- Inner casing of a wood fireplace: leads blown room air round the firebox and keeps heat from the outer casing.
- Datum: centre line, casing front, underside of base. Millimetres.
- Outer casing, inside: x = ±519, y = 647, 45° rear corners. A 12 blanket goes between.
- Inside, a door carriage sweeps out to x = 470 and, at the rear corners, to the line x + y = 941.
- Base: upper face z = 1, M5 studs at x = ±453, y = 192 and 312. The firebox's feet bolt down over the jacket at z = 2.
- Lid: upper face z = 940; screws at z = 925, y = 80 and 400, and in the cut corners at x = ±415, y = 530.
- Openings at (y, z): both sides, an optional 6 in duct (346, 764) and a 22 pipe (170, 206); right, a 25 cable grommet (176, 54); left, an optional 4 in duct (380, 106).
- Four welded spring anchors pull 60 N each.
- 1,200 a year.

One sheet of 1 mm galvanised steel wraps both sides and the back, with four 45° bends. The blank is nearly 2 m long, but there is no upright seam to leak air or to join.

The sides stand at x = 498. That leaves 21 mm to the outer casing: 12 for the blanket and 9 of air. At the cut corners the inner face passes the carriage with only 0.7 mm, which is too little. The 7 mm holes in the jacket and in the firebox's feet each allow 1 mm of play on the M5 studs, so the carriage can strike the jacket by 1.3 mm even if the bends are true. The carriage's designer is therefore asked to cut its rear corners back 2.8 mm further, to the line x + y = 937, before either part is made. That gives 3.6 mm, of which the play can take 2, so the corner bends still need care. The jacket keeps its shape and is drawn for the carriage with that cut.

A 60 mm foot turns inward along each side. Its 7 mm holes drop over the M5 studs, and the firebox's feet clamp it, so the jacket needs no fasteners of its own at the base. The feet stop short of the corner bends.

The optional ducts are knock-outs held on tabs, eight for the 6 in duct and four for the 4 in one. Pipe and cable get plain holes, and the lid six 3.2 mm pilots.

CAD program (CadQuery, mm):

```python
"""Jacket."""

from math import sqrt
import cadquery as cq

SKIN = 1
PILOT = 3.2
WIDTH = 1042
DEPTH = 649
CORNER = 194
HALF = WIDTH / 2
RIM_SCREW = 15
SLIT = 2
TAB = 4
SIDE_DUCT, SIDE_DUCT_D = (346, 764), 156  # knock-out for a 6 in duct
INLET, INLET_D = (380, 106), 102  # 4 in outside air, on the left
PIPE, PIPE_D, SUPPLY, SUPPLY_D = (170, 206), 22, (176, 54), 25
JACKET_GAP = 23
JACKET_FRONT = 34
JACKET_TOP = 940
JACKET_FOOT = 60
LID_SCREWS_Y = (80, 400)
TRACK_Y = (4, 500)
TRACK_MID = sum(TRACK_Y) / 2
FOOT_STUDS = [(s * 453, TRACK_MID + dy) for s in (1, -1) for dy in (-60, 60)]


def plan(inset):
    """Right half of the casing's outline, moved inward: front, side and back corner."""
    cut = inset * (sqrt(2) - 1)
    return [(HALF - inset, inset), (HALF - inset, DEPTH - CORNER - cut), (HALF - CORNER - cut, DEPTH - inset)]


def mirrored(points):
    return list(points) + [(-x, y) for x, y in reversed(points)]


def block(inset, r):
    """The space inside the outline, from the jacket's front edge back, with its bends rounded."""
    x, knee, back = plan(inset)[0][0], *plan(inset)[1:]
    return (
        cq.Workplane("XY", origin=(0, 0, 3 * SKIN))
        .polyline(mirrored([(x, JACKET_FRONT), knee, back]))
        .close()
        .extrude(JACKET_TOP - 5 * SKIN)
        .edges("|Z and (not <Y)")
        .fillet(r)
    )


def knockout(side, place, d, tabs):
    """Cutter for the slit round a disc that stays on its tabs, in the right (1) or left (-1) side."""
    plane = cq.Plane(origin=(side * HALF, *place), xDir=(0, 1, 0), normal=(1, 0, 0))
    depth = -side * (JACKET_GAP + 3)
    bridges = cq.Workplane(plane).polarArray(d / 2, 90, 360, tabs).rect(10, TAB).extrude(depth)
    return cq.Workplane(plane).circle(d / 2 + SLIT).circle(d / 2).extrude(depth).cut(bridges)


(x, _), knee, back = plan(JACKET_GAP)
near, far = JACKET_FRONT + 4, knee[1] - 8

# Bent sheet, open at the front
jacket = block(JACKET_GAP, 2 * SKIN).cut(block(JACKET_GAP + SKIN, SKIN))

# Foot flanges
foot = (
    cq.Workplane("XZ", origin=(x, far, SKIN))
    .moveTo(-JACKET_FOOT, 0)
    .lineTo(-2 * SKIN, 0)
    .tangentArcPoint((2 * SKIN, 2 * SKIN))
    .lineTo(0, 3 * SKIN)
    .lineTo(-SKIN, 3 * SKIN)
    .lineTo(-SKIN, 2 * SKIN)
    .tangentArcPoint((-SKIN, -SKIN))
    .lineTo(-JACKET_FOOT, SKIN)
    .close()
    .extrude(far - near)
)
jacket = jacket.union(foot).union(foot.mirror("YZ"))

# Knock-outs and holes in the sides
pipes = cq.Workplane("YZ").center(*PIPE).circle(PIPE_D / 2).extrude(HALF, both=True)
supply = cq.Workplane("YZ").center(*SUPPLY).circle(SUPPLY_D / 2).extrude(HALF)
jacket = (
    jacket.cut(knockout(1, SIDE_DUCT, SIDE_DUCT_D, 8))
    .cut(knockout(-1, SIDE_DUCT, SIDE_DUCT_D, 8))
    .cut(knockout(-1, INLET, INLET_D - SLIT, 4))
    .cut(pipes)
    .cut(supply)
)

# Lid screws in the sides and the two cut corners
screw_z = JACKET_TOP - RIM_SCREW
side_screws = (
    cq.Workplane("YZ")
    .pushPoints([(y, screw_z) for y in LID_SCREWS_Y])
    .circle(PILOT / 2)
    .extrude(HALF, both=True)
)
corner_x, corner_y = plan(JACKET_GAP - SKIN)[2]
corner_plane = cq.Plane(
    origin=(corner_x + CORNER / 2, corner_y - CORNER / 2, screw_z),
    xDir=(0, 0, 1),
    normal=(1, 1, 0),
)
corner_screw = cq.Workplane(corner_plane).circle(PILOT / 2).extrude(6, both=True)
jacket = jacket.cut(side_screws).cut(corner_screw).cut(corner_screw.mirror("YZ"))

# Stud holes in the feet
studs = cq.Workplane("XY").pushPoints(FOOT_STUDS).circle(7 / 2).extrude(6)
jacket = jacket.cut(studs)

result = jacket
```
